- Turns one leg of a walking toy from a gearmotor's shaft. The same piece should serve left and right: 4,000 a year.
- Datum: the gearbox's side face, on the shaft axis.
- The shaft is 5.4 mm across, 3.7 mm over two flats, and ends 9 mm out. Its end has a hole for a 2.2 mm self-tapping screw.
- An M3 screw, parallel to the shaft and 11 mm from it, is the leg's pivot. The leg's inner washer bears on the crank 22.4 mm out. The pivot must not turn loose.
- Fixed plates lie 1.6 to 9.6 mm out, with their lower edges 15 mm above the shaft.
- The chest's back face is 17 mm ahead of the shaft.
- Torque is 0.02 N m rated and 0.04 stalled, which puts 3.6 N on the pivot.
- One simple tool may be bought; printed pieces at about 4 dollars each are too dear.

At 4,000 a year, ABS moulding pays for its tool. The shape is therefore built to need no slides: every hollow opens along the shaft, with draft on all but the two small screw holes.

The arm's tip reaches 16 mm from the shaft. That would strike the fixed plates, whose edges are at 15 mm, so a long hub carries the 6.5 mm arm out beyond them. It still clears the chest by 1 mm.

The socket has two flats, which carry the torque. It starts 0.05 mm loose and ends about 0.1 mm tight, so it presses on without rattle. A 2 mm web at its end takes the axial screw.

A well from the outer face and a step down to 9.4 mm round the socket keep most walls near 2 mm. The well runs on into the arm as far as the pivot's boss. There a hexagonal pocket, 4.2 mm deep, stops an M3 lock nut from turning.

The model, in build123d:

```python
"""Crank. The origin is the hub's inner end, on the shaft axis and 0.5 mm out from the gearbox's side face; z points outward."""

import math
from build123d import *

SIDES = (1, -1)  # left, right
T = 4
PLAY = 0.3  # the nut's pocket over the nut, across the flats
M3_HOLE = 3.2
NUT_AF = 5.5
LOCK_NUT_H = 4
WASHER_T = 0.8
HUB_SCREW_D = 2.2
GEARBOX_T = 18.8
SHAFT_D, SHAFT_FLAT, SHAFT_L = 5.4, 3.7, 36.8
SPACERS = 2
PACKING = 2  # washers between the gearbox and the fixed plates
DRAWBAR_X = GEARBOX_T / 2 + PACKING * WASHER_T
FLANK_X = DRAWBAR_X + T
STACK_X = FLANK_X + T
GUIDE_NUT_X = STACK_X + WASHER_T  # past a washer on the outer fixed plate
INNER_WASHER_X = GUIDE_NUT_X + (1 + SPACERS) * T  # where the leg's inner washer bears on the crank, from the gearbox's middle
THROW = 11
CRANK_X = GEARBOX_T / 2 + 0.5
CRANK_H = INNER_WASHER_X - CRANK_X
HUB_R, ARM_R, ARM_T = 7, 5, 6.5
NOSE_R, NOSE_L = 4.7, 7.5  # the hub steps down round the socket, for an even wall from a plain bore
CRANK_WALL, WELL_R, DRAFT, LEAD_IN = 2, 5.2, 1, 0.4
SOCKET_PLAY = 0.05  # at the mouth; the draft makes it 0.1 tight at the floor
SOCKET_DEPTH = SHAFT_L / 2 - CRANK_X
NUT_POCKET, PIN_BOSS_R, ROOT_R = LOCK_NUT_H + 0.2, 4.4, 0.5
LOW = (Align.CENTER, Align.CENTER, Align.MIN)


def drop(a, ra, b, rb):
    """Two circles and the tangents that join them."""
    a, b = Vector(a), Vector(b)
    along = (b - a).normalized()
    up, down = (along.rotate(Axis.Z, s * math.degrees(math.acos((ra - rb) / (b - a).length))) for s in SIDES)
    with BuildSketch() as outline:
        with BuildLine():
            Line(a + down * ra, b + down * rb)
            ThreePointArc(b + down * rb, b + along * rb, b + up * rb)
            Line(b + up * rb, a + up * ra)
            ThreePointArc(a + up * ra, a - along * ra, a + down * ra)
        make_face()
    return outline.sketch


def double_d(d, flats):
    """The section of a shaft with two flats, which lie along x."""
    with BuildSketch() as outline:
        Circle(d / 2)
        Rectangle(2 * d, flats, mode=Mode.INTERSECT)
    return outline.sketch


def pocket(mouth, depth, draft):
    """What a mould's core leaves: drafted, and rounded at its floor."""
    with BuildPart() as core:
        extrude(mouth, amount=depth, taper=draft)
        fillet(core.faces().sort_by(Axis.Z)[-1 if depth > 0 else 0].edges(), ROOT_R)
    return core.part


face, step = Plane.XY.offset(CRANK_H), Plane.XY.offset(NOSE_L)
bore, flats = SHAFT_D + SOCKET_PLAY, SHAFT_FLAT + SOCKET_PLAY  # for the TT gearmotor's 5.4 x 3.7 shaft
with BuildPart() as crank:
    with BuildSketch(face):
        Circle(HUB_R)
    extrude(amount=NOSE_L - CRANK_H, taper=DRAFT)
    with BuildSketch(step):
        Circle(NOSE_R)
    extrude(amount=-NOSE_L, taper=DRAFT)
    fillet(crank.edges().filter_by(GeomType.CIRCLE).group_by(Axis.Z)[1], 2 * ROOT_R)
    with BuildSketch(face):
        add(drop((0, 0), HUB_R, (THROW, 0), ARM_R))
    extrude(amount=-ARM_T, taper=DRAFT)
    with BuildSketch():  # socket
        add(double_d(bore, flats))
    extrude(amount=SOCKET_DEPTH, taper=DRAFT / 2, mode=Mode.SUBTRACT)
    chamfer(crank.faces().sort_by(Axis.Z)[0].inner_wires()[0].edges(), LEAD_IN)
    with BuildSketch(face) as well:  # for the axial screw
        Circle(WELL_R)
    add(pocket(well.sketch, SOCKET_DEPTH + CRANK_WALL - CRANK_H, DRAFT), mode=Mode.SUBTRACT)
    with BuildSketch(face) as hollow:  # the well runs on into the arm, up to the pin's boss
        add(drop((0, 0), HUB_R - CRANK_WALL, (THROW, 0), ARM_R - CRANK_WALL + 0.2))
        with Locations((THROW, 0)):
            Circle(PIN_BOSS_R, mode=Mode.SUBTRACT)
        fillet(hollow.vertices().sort_by(Axis.X)[-2:], 0.8)
    add(pocket(hollow.sketch, CRANK_WALL - ARM_T, DRAFT), mode=Mode.SUBTRACT)
    Cylinder(HUB_SCREW_D / 2 + 0.1, CRANK_H, align=LOW, mode=Mode.SUBTRACT)
    with BuildSketch(face):  # trap for the pin's lock nut
        with Locations((THROW, 0)):
            RegularPolygon((NUT_AF + PLAY) / 2, 6, major_radius=False, rotation=30)
    extrude(amount=-NUT_POCKET, taper=DRAFT, mode=Mode.SUBTRACT)
    with Locations((THROW, 0)):
        Cylinder(M3_HOLE / 2, CRANK_H, align=LOW, mode=Mode.SUBTRACT)

result = crank.part
```
